Design the right shoulder strap of a vest that steadies a load-carrying frame; it pulls with about 105 N. Distances are from the body's middle and heights from the lower edge of the chest panel. In front it lies behind that panel, which is 185 mm high and reaches 104 mm out. The panel's back is 118 mm in front of the body's middle and, from 26 mm out, turns back by 14°. Two side straps of 1.5 mm webbing are sewn behind it from 84 mm out, at heights of 12 to 64 mm and 114 to 166 mm. The shoulder strap passes the collarbone 90 mm out, 72 mm in front and 250 mm up. It crosses the shoulder 112 mm out and 318 mm up, where the body slopes 16°, and meets the top of the vest's back 66 mm out and 200 mm up. The outer face of the vest's back is 142 mm behind the body's middle. A nut with a 7 mm barrel passes through it 64 mm out and 216 mm up at the back. The wearer must be able to set its length by 40 mm either way without tools. Make 50 a year.

Comfort on the shoulder and 80 mm of setting range decide this strap. It is cut from 5 mm padded nylon, 60 mm wide, with a sealed edge, and shaped to follow collarbone, shoulder and back in one piece, so no joining seam lies on the shoulder.

The rear end is sewn to the vest's back. The front end sets by hook and loop behind the chest panel. There it narrows to a tail 39 mm wide, which passes the sewn ends of the side straps with 2 mm to spare and ends 45 mm above the panel's lower edge. Let out by 40 mm, the tail still overlaps the panel by 100 mm: 105 N / (39 × 100) is 0.03 MPa in shear. Drawn in by 40 mm, it stops 5 mm short of the panel's edge and stays hidden. The wide part then lies over the end of the upper side strap, but the 5 mm padding takes up that 1.5 mm of webbing.

An 8 mm hole at the back passes the nut's barrel.

The model, in FreeCAD:

```python
"""Right shoulder strap."""

import math
import FreeCAD as App
import Part
from FreeCAD import Vector

THIN = 3.04
SPINE_Y = 160
HEAD_FRONT = 15
YOKE_THICK = THIN
HARNESS_SCREWS, HARNESS_NUT = [(40, 188), (64, 216)], (7, 3.5, 18, 1.2)  # through vest and straps; barrel, length, flange, height
CHEST_HEIGHT = 185
CHEST_Y = 118
CHEST_TURN = 14
CHEST_FOLD = 26
SHOULDER, SHOULDER_SLOPE, SHOULDER_ROLL, STRAP_PAD = (112, 0, 318), 16, 85, 5
COLLARBONE, COLLARBONE_FACE, COLLARBONE_ROLLS = (90, -72, 250), (0.18, -0.85, 0.5), (60, 55)
STRAP_WIDTH, STRAP_CHEST_X, STRAP_BACK_X, STRAP_CROWN_Y, STRAP_LAP = 60, 71, 66, 10, 18
STRAP_TAIL = (44, 82, 45)  # behind the chest panel, on hook and loop: its edges and its end. It sets 40 mm each way
VEST_Y = SPINE_Y - HEAD_FRONT - YOKE_THICK
VEST_Z = (-116, 200)


def sin(degrees):
    return math.sin(math.radians(degrees))


def cos(degrees):
    return math.cos(math.radians(degrees))


def tan(degrees):
    return math.tan(math.radians(degrees))


class Bend:
    """A rolled bend from a flat to the next one, which goes through point and faces normal."""

    def __init__(self, flat, point, normal, radius):
        normal = Vector(*normal).normalize()
        up = flat.Rotation.multVec(Vector(0, 0, 1))
        self.flat = flat
        self.direction = up.cross(normal).normalize()
        self.angle = math.degrees(up.getAngle(normal))
        self.length = radius * math.radians(self.angle)
        way = self.direction.cross(up)
        centre = flat.Base - up * radius
        self.centre = centre + way * ((normal.dot(Vector(*point) - centre) - radius) / normal.dot(way))
        self.start = flat.inverse().multVec(self.centre + up * radius)
        self.way = flat.Rotation.inverted().multVec(way)

    def rolled(self, run):
        """Where the blank lies, run mm into a bend."""
        turn = App.Placement(Vector(), App.Rotation(self.direction, self.angle * run / self.length), self.centre)
        return turn * self.flat * App.Placement(self.way * -run, App.Rotation())

    def crossing(self, curve, run):
        """The parameter at which an edge of the blank is run mm into the bend."""
        low, high = curve.FirstParameter, curve.LastParameter
        for _ in range(60):
            middle = (low + high) / 2
            if (curve.value(middle) - self.start).dot(self.way) < run:
                low = middle
            else:
                high = middle
        return (low + high) / 2

    def curled(self, curve, lift):
        """An edge of the blank as it lies in a bend, with its two ends."""
        points = []
        for k in range(17):
            run = self.length * k / 16
            point = curve.value(self.crossing(curve, run))
            points.append(self.rolled(run).multVec(point + Vector(0, 0, lift)))
        spline = Part.BSplineCurve()
        spline.interpolate(Points=points, Parameters=[float(k) for k in range(17)])
        return spline.toShape(), points[0], points[-1]

    def drum(self, low, high):
        """The tube sector that a bend lies in, longer and wider than the bend."""
        reach = self.way.cross(Vector(0, 0, 1000))
        corners = [self.start - reach + Vector(0, 0, low), self.start + reach + Vector(0, 0, low),
                   self.start + reach + Vector(0, 0, high), self.start - reach + Vector(0, 0, high)]
        back = App.Placement(Vector(), App.Rotation(self.direction, -5), self.centre) * self.flat
        corners = [back.multVec(c) for c in corners]
        profile = Part.Face(Part.makePolygon(corners + corners[:1]))
        return profile.revolve(self.centre, self.direction, self.angle + 10)

    def solid(self, inner, outer, low, high):
        """The part of the strap in this bend, with its edges square to the sheet."""
        a, a_first, a_last = self.curled(inner, low - 1)
        b, b_first, b_last = self.curled(inner, high + 1)
        c, c_first, c_last = self.curled(outer, low - 1)
        d, d_first, d_last = self.curled(outer, high + 1)
        faces = [Part.makeRuledSurface(a, b), Part.makeRuledSurface(c, d),
                 Part.makeRuledSurface(a, c), Part.makeRuledSurface(b, d),
                 Part.Face(Part.makePolygon([a_first, b_first, d_first, c_first, a_first])),
                 Part.Face(Part.makePolygon([a_last, b_last, d_last, c_last, a_last]))]
        shell = Part.makeShell(faces)
        shell.sewShape()
        return self.drum(low, high).common(Part.makeSolid(shell)).Solids[0]


def spot(flat, point):
    """The place in the blank of a point on one of the flats."""
    local = flat.inverse().multVec(Vector(*point))
    return Vector(local.x, local.y, 0)


SHOULDER_UP = (sin(SHOULDER_SLOPE), 0, cos(SHOULDER_SLOPE))
HARNESS = [Vector(x, VEST_Y, z) for x, z in HARNESS_SCREWS]
CHEST_SIDE = App.Placement(Vector(CHEST_FOLD, -CHEST_Y, 0),
                           App.Rotation(Vector(cos(CHEST_TURN), sin(CHEST_TURN), 0), Vector(0, 0, 1),
                                        Vector(sin(CHEST_TURN), -cos(CHEST_TURN), 0), "ZXY"))


def on_chest(x, z=0):
    return CHEST_SIDE.multVec(Vector((x - CHEST_FOLD) / cos(CHEST_TURN), z, 0))


def tail_edges(start, end):
    """The rim of the tail, from the outer corner of the strap's chest end to the inner one."""
    inner, outer = (spot(CHEST_SIDE, on_chest(x)).x for x in STRAP_TAIL[:2])
    bottom, top, r = STRAP_TAIL[2], CHEST_HEIGHT - STRAP_LAP, 8
    nook = r - r * cos(45)
    return [
        Part.makeLine(start, Vector(outer, top, 0)),
        Part.makeLine(Vector(outer, top, 0), Vector(outer, bottom + r, 0)),
        Part.Arc(Vector(outer, bottom + r, 0), Vector(outer - nook, bottom + nook, 0), Vector(outer - r, bottom, 0)).toShape(),
        Part.makeLine(Vector(outer - r, bottom, 0), Vector(inner + r, bottom, 0)),
        Part.Arc(Vector(inner + r, bottom, 0), Vector(inner + nook, bottom + nook, 0), Vector(inner, bottom + r, 0)).toShape(),
        Part.makeLine(Vector(inner, bottom + r, 0), Vector(inner, top, 0)),
        Part.makeLine(Vector(inner, top, 0), end),
    ]


def make_left_shoulder_strap():
    """From a long tail behind the chest panel, over the shoulder, to the top of the vest's back."""
    flats, bends = [CHEST_SIDE], []
    for point, normal, radius in [(COLLARBONE, COLLARBONE_FACE, COLLARBONE_ROLLS[0]),
                                  (SHOULDER, SHOULDER_UP, COLLARBONE_ROLLS[1]),
                                  ((0, VEST_Y, 0), (0, 1, 0), SHOULDER_ROLL)]:
        bend = Bend(flats[-1], point, normal, radius)
        bends.append(bend)
        flats.append(bend.rolled(bend.length))

    edges = []
    for half in (-STRAP_WIDTH / 2, STRAP_WIDTH / 2):
        curve = Part.BSplineCurve()
        curve.interpolate([
            spot(flats[0], on_chest(STRAP_CHEST_X + half, CHEST_HEIGHT - STRAP_LAP)),
            spot(flats[1], Vector(*COLLARBONE) + Vector(half, 0, 0)),
            spot(flats[2], (SHOULDER[0] + half, STRAP_CROWN_Y, SHOULDER[2] - half * tan(SHOULDER_SLOPE))),
            spot(flats[3], (STRAP_BACK_X + half, VEST_Y, VEST_Z[1])),
        ])
        edges.append(curve)
    inner, outer = edges

    # where each edge enters and leaves the flats
    stations = []
    for curve in edges:
        cuts = [curve.FirstParameter]
        for bend in bends:
            cuts += [bend.crossing(curve, 0), bend.crossing(curve, bend.length)]
        stations.append(cuts + [curve.LastParameter])

    pieces = []
    for i, place in enumerate(flats):
        a, b = stations[0][2 * i:2 * i + 2]
        c, d = stations[1][2 * i:2 * i + 2]
        rim = [inner.toShape(a, b), Part.makeLine(inner.value(b), outer.value(d)), outer.toShape(c, d)]
        if i == 0:
            rim += tail_edges(outer.value(c), inner.value(a))
        else:
            rim.append(Part.makeLine(outer.value(c), inner.value(a)))
        face = Part.Face(Part.Wire(rim))
        sheet = face.extrude(Vector(0, 0, -STRAP_PAD))
        if i == 3:
            # hole for the harness nut
            hole = spot(place, HARNESS[1]) - Vector(0, 0, 2 * STRAP_PAD)
            sheet = sheet.cut(Part.makeCylinder((HARNESS_NUT[0] + 1) / 2, 3 * STRAP_PAD, hole)).Solids[0]
        pieces.append(sheet.transformed(place.toMatrix()))

    pieces += [bend.solid(inner, outer, -STRAP_PAD, 0) for bend in bends]
    return pieces[0].multiFuse(pieces[1:], 1e-6)


result = make_left_shoulder_strap().mirror(Vector(0, 0, 0), Vector(1, 0, 0))
Part.show(result)
```
